This ring closes the fixed end of a vacuum bellows against a process chamber. Air is inside the bellows, vacuum outside.

Take heights from its seat in the aluminium mount below, a recess 104 mm wide and 2 deep. The chamber's matching recess is also 104 wide; its floor lies at height 8 and has a 77 mm opening. The seal is a bought O-ring, 80 × 3.5. Nothing else may touch that floor outside the ring.

The mount has three M3 threads on a 96 circle at 30, 150 and 270°, and at 90° a 3 mm pin that stands 5 proud. The bellows arrives with a 316L cuff: a 55.97 mm pilot 1.5 long, then a lip 66 across and 1 thick on a 60 mm neck. The lip's face lies at height 11, and the joint must be helium-tight. Yearly need: 200.

The cuff is 316L, so 316 welds to it cleanly, and the ring is turned from bar. Its top ends in a lip like the cuff's, 66 × 1 mm on a 60 mm neck, and the two edges are fused by laser. The 56 mm bore takes the cuff's pilot and centres it for the weld.

The O-ring is stretched over an 81 mm land and sits on a step 2.7 mm below it. Metal meets the chamber at the land, and the 3.5 mm cord is squeezed by 23%. The step has no outer wall, so an ordinary tool can turn the sealing face with a circular lay.

The same step leaves the rim 5.3 mm thick. M3 pan heads, 2.4 high, then stay 0.3 mm under the chamber floor. A 3.03 mm hole fits the pin. A recess underneath, 74 wide and 4 deep, takes out about 59 g.

CAD program (CadQuery, mm):

```python
"""Bellows flange."""

from math import cos, radians, sin
import cadquery as cq

edge = 0.5  # chamfer on turned edges and seats
fine_edge = 0.3  # chamfer beside a narrow land
slip = 0.03  # comes off a spigot's diameter
clearance = {3: 3.4, 4: 4.5, 5: 5.5, 6: 6.6}
dowel_slip = 3.03
seat_d = 104
lip_d, lip_t, lip_neck_d = 66, 1, 60  # flanges and bellows cuffs have equal lips, which are fused edge to edge
base_t, base_bore, lip_h = 8, 56, 3
base_recess_d, base_recess = 74, 4
base_pcd = 96
base_screws = (30, 150, 270)
base_dowel = 90
chamber_land_d = 81
chamber_rebate = 2.7  # the vacuum draws the ring against the land; the groove has no outer wall, so that it can be turned


def polar(diameter, angle):
    return diameter / 2 * cos(radians(angle)), diameter / 2 * sin(radians(angle))


floor = base_t - chamber_rebate

# seat, land, neck and lip
flange = (
    cq.Workplane("XY")
    .circle((seat_d - slip) / 2)
    .extrude(floor)
    .edges("%CIRCLE")
    .chamfer(edge)
    .faces(">Z")
    .workplane()
    .circle(chamber_land_d / 2)
    .extrude(chamber_rebate)
    .faces(">Z")
    .edges()
    .chamfer(fine_edge)
    .faces(">Z")
    .workplane()
    .circle(lip_neck_d / 2)
    .extrude(lip_h - lip_t)
    .faces(">Z")
    .workplane()
    .circle(lip_d / 2)
    .extrude(lip_t)
)

# bore, recessed from below
flange = (
    flange.faces("<Z")
    .workplane()
    .cboreHole(base_bore, base_recess_d, base_recess)
    .faces("<Z")
    .edges(cq.selectors.RadiusNthSelector(0))
    .chamfer(edge)
    .faces(">Z")
    .edges(cq.selectors.RadiusNthSelector(0))
    .chamfer(fine_edge)
)

# screws and dowel
flange = (
    flange.faces(">Z")
    .workplane()
    .pushPoints([polar(base_pcd, a) for a in base_screws])
    .hole(clearance[3])
    .faces(">Z")
    .workplane()
    .pushPoints([polar(base_pcd, base_dowel)])
    .hole(dowel_slip)
)

result = flange
```
